Between neighbouring arms of the drone runs a strut that stops them from swaying sideways. I need its middle piece; the end fittings exist.

Taking one fitting's shoulder as zero, the other shoulder is at 307.4 mm. Each shoulder is 20 mm in diameter and carries a spigot, 13.75 mm in diameter and 18 mm long, that points toward the other one. The screws that hold the fittings to the arms stand 28 mm outside the shoulders, so the strut is 363.4 mm long between its pins.

A rotor's torque puts about 40 N along the strut, either way. The harder case is people: two of them lift the machine by these struts, with up to 180 N in the middle of each. It gets wet with crop chemicals. Quantity: 1,200 a year.

Lifting decides the section, not the rotor. With 180 N in the middle of 363 mm, the bending moment is 180 × 0.363 / 4 = 16.3 N m.

The spigots ask for a bore of about 14 mm, which leaves 0.25 mm on diameter for adhesive. A 16 × 1 mm tube has that bore and a section modulus of 166 mm³, so it sees 98 MPa. 6061-T6 yields at about 240 MPa. As a strut it would buckle only near 6.9 kN, so the 40 N does not matter.

The outside stays within the 20 mm shoulders, which cover the tube's ends. Bonded ends need no holes, so nothing weakens the thin wall. The piece is therefore plain stock tube, sawn square to 307.4 mm and anodised.

The model, in CadQuery:

```python
"""Brace tube."""

import math
import cadquery as cq

SPLAY = 60  # front and rear arms, from the side arms
BRACE_R, BRACE_EAR, BRACE_D, BRACE_WALL = 424, 35, 16, 1
CLEVIS_L = 28
BRACE_SPAN = 2 * (BRACE_R * math.sin(math.radians(SPLAY / 2)) - BRACE_EAR * math.cos(math.radians(SPLAY / 2)))
BRACE_L = BRACE_SPAN - 2 * CLEVIS_L

result = (
    cq.Workplane("YZ")
    .circle(BRACE_D / 2)
    .circle(BRACE_D / 2 - BRACE_WALL)
    .extrude(BRACE_L)
)
```
